As a load lock's square shaft carries a wafer out through the slot, two rollers, 16 across, 5 wide and 5 in the bore, must catch it, and this bracket holds them, each between two 0.5 shims. With depths from the seal face and heights from the slot's middle, the shaft is 19.05 across its faces and runs on edge, its axis at -4 and its rounded lower edge at -16.1; the rollers touch both lower faces at depth 10 and may not pass the seal face, while the slot's floor lies at -25 and drops at depth 66 to a pocket floor at -27, where there is room to stand. Allow 40 N from shaft, blade and wafer, whose height must keep within 2 mm, in a vacuum of 1e-6 mbar with bakes at 100 °C; 12 a year.

Only 8.9 lies between the slot's floor and the shaft, so stiffness decides. 304L is nearly three times as stiff as aluminium, and milling the bracket in one piece fixes both rollers to each other.

A tongue 21 wide and 4.7 thick reaches forward from a crossbar on the pocket floor. It passes 3.9 under the shaft and 0.3 above the slot's floor, so the bracket rests on one surface only. Under 40 N, 56 in front of its support, it sinks 40 x 56³/(3 x 193,000 x 182) = 0.07.

A step underneath meets the edge at depth 66 and squares the bracket to the slot. Two M4 hold the crossbar, 37 apart. Its middle is cut down to the tongue's level, because at full height it would touch the shaft.

The ears have seats at 45°, which set the rollers flat against the shaft's faces. Their M5 threads run right through, so no gas is trapped behind the screws.

CAD program (FreeCAD, mm):

```python
"""Mouth bracket. Carries two rollers in a V, on which the shaft rests as it leaves the slot."""

import math
import FreeCAD as App
import Part
from FreeCAD import Vector

CLEAR = {2: 2.4, 3: 3.4, 4: 4.5, 5: 5.5, 6: 6.6, 8: 9}
COUNTERBORE = {3: 6, 4: 7.5, 5: 9.5, 6: 11}
FLOOR = -27
SLOT_H = 50
POCKET_FRONT = 66
ARM_Z = -4
SHAFT = 19.05  # across the tracks
SHAFT_TURN = 45
MOUTH_BEARING_OUTSIDE, MOUTH_BEARING_WIDTH = 16, 5  # 625
MOUTH_Y, MOUTH_TOP = 10, -20
MOUTH_HEAD_W, MOUTH_HEAD_L = 31, 17
MOUTH_EAR_L, MOUTH_SLOPE_L, MOUTH_THREAD_L = 11, 24, 12
MOUTH_AXLE_R = (SHAFT + MOUTH_BEARING_OUTSIDE) / 2
TONGUE_W = 21
TONGUE_R, TONGUE_RELIEF = 3.5, 0.3
TONGUE_Z = TONGUE_RELIEF - SLOT_H / 2
CROSSBAR_W, CROSSBAR_L, CROSSBAR_R = 52, 24, 5  # radius
CROSSBAR_Y, CROSSBAR_TOP = 69, -15
CROSSBAR_SCREW_X, CROSSBAR_SCREW_Y = 18.5, 74
CROSSBAR_SCREW_SUNK = 3
SHIM_T = 0.5
SIDES = (-1, 1)


def turned(angle):
    return App.Rotation(Vector(0, 1, 0), angle)


CROSSBAR_SEATS = [Vector(s * CROSSBAR_SCREW_X, CROSSBAR_SCREW_Y, CROSSBAR_TOP) for s in SIDES]
MOUTH_ROLLERS = [
    App.Placement(Vector(0, MOUTH_Y, ARM_Z), turned(s * SHAFT_TURN))
    * App.Placement(Vector(s * MOUTH_AXLE_R, 0, 0), App.Rotation())
    for s in SIDES
]
MOUTH_SEATS = [
    roller * App.Placement(Vector(0, 0, -MOUTH_BEARING_WIDTH / 2 - SHIM_T), App.Rotation())
    for roller in MOUTH_ROLLERS
]
MOUTH_VEE = App.Placement(Vector(0, MOUTH_Y, MOUTH_TOP), turned(SHAFT_TURN))


def block(width, front, back, bottom, top):
    """A box centred on x = 0."""
    return Part.makeBox(width, back - front, top - bottom, Vector(-width / 2, front, bottom))


def upright_edges(shape, x):
    """The vertical edges of the full height at x and -x."""
    middle = (FLOOR + CROSSBAR_TOP) / 2
    return [
        e for e in shape.Edges
        if math.isclose(abs(e.CenterOfMass.x), x, abs_tol=1e-5)
        and math.isclose(e.CenterOfMass.z, middle, abs_tol=1e-5)
    ]


def drill(diameter, depth):
    return Part.makeCylinder(diameter / 2, depth, Vector(0, 0, 0), Vector(0, 0, -1))


def counterbore(size, sunk, depth):
    return drill(COUNTERBORE[size], sunk).fuse(drill(CLEAR[size], depth))


crossbar_front = CROSSBAR_Y - CROSSBAR_L / 2
crossbar_back = CROSSBAR_Y + CROSSBAR_L / 2

crossbar = block(CROSSBAR_W, crossbar_front, crossbar_back, FLOOR, CROSSBAR_TOP)
head = block(MOUTH_HEAD_W, MOUTH_Y - MOUTH_HEAD_L / 2, MOUTH_Y + MOUTH_HEAD_L / 2, FLOOR, CROSSBAR_TOP)
tongue = block(TONGUE_W, MOUTH_Y, CROSSBAR_Y, FLOOR, CROSSBAR_TOP)
bracket = crossbar.multiFuse([head, tongue]).removeSplitter()
bracket = bracket.makeFillet(TONGUE_R, upright_edges(bracket, TONGUE_W / 2))
bracket = bracket.makeFillet(CROSSBAR_R, upright_edges(bracket, CROSSBAR_W / 2))

# The step underneath squares the bracket on the edge of the sill
bracket = bracket.cut(block(CROSSBAR_W, 0, POCKET_FRONT, FLOOR, TONGUE_Z))

# Only the rollers' ears and the ends of the crossbar stand above the tongue
bracket = bracket.cut(block(CROSSBAR_W, 0, MOUTH_Y - MOUTH_EAR_L / 2, MOUTH_TOP, CROSSBAR_TOP))
bracket = bracket.cut(block(CROSSBAR_W, MOUTH_Y + MOUTH_EAR_L / 2, crossbar_front, MOUTH_TOP, CROSSBAR_TOP))
bracket = bracket.cut(block(TONGUE_W, crossbar_front, crossbar_back, MOUTH_TOP, CROSSBAR_TOP))

vee = Part.makeBox(SHAFT, MOUTH_EAR_L, SHAFT, Vector(-SHAFT, -MOUTH_EAR_L / 2, 0))
bracket = bracket.cut(vee.transformed(MOUTH_VEE.toMatrix()))

slope = block(MOUTH_HEAD_W, -MOUTH_SLOPE_L / 2, MOUTH_SLOPE_L / 2, 0, MOUTH_HEAD_W)
thread = drill(5, MOUTH_THREAD_L)
for seat in MOUTH_SEATS:
    bracket = bracket.cut(slope.transformed(seat.toMatrix()))
    bracket = bracket.cut(thread.transformed(seat.toMatrix()))

screw = counterbore(4, CROSSBAR_SCREW_SUNK, CROSSBAR_TOP - FLOOR)
for seat in CROSSBAR_SEATS:
    bracket = bracket.cut(screw.translated(seat))

result = bracket.removeSplitter()
Part.show(result)
```
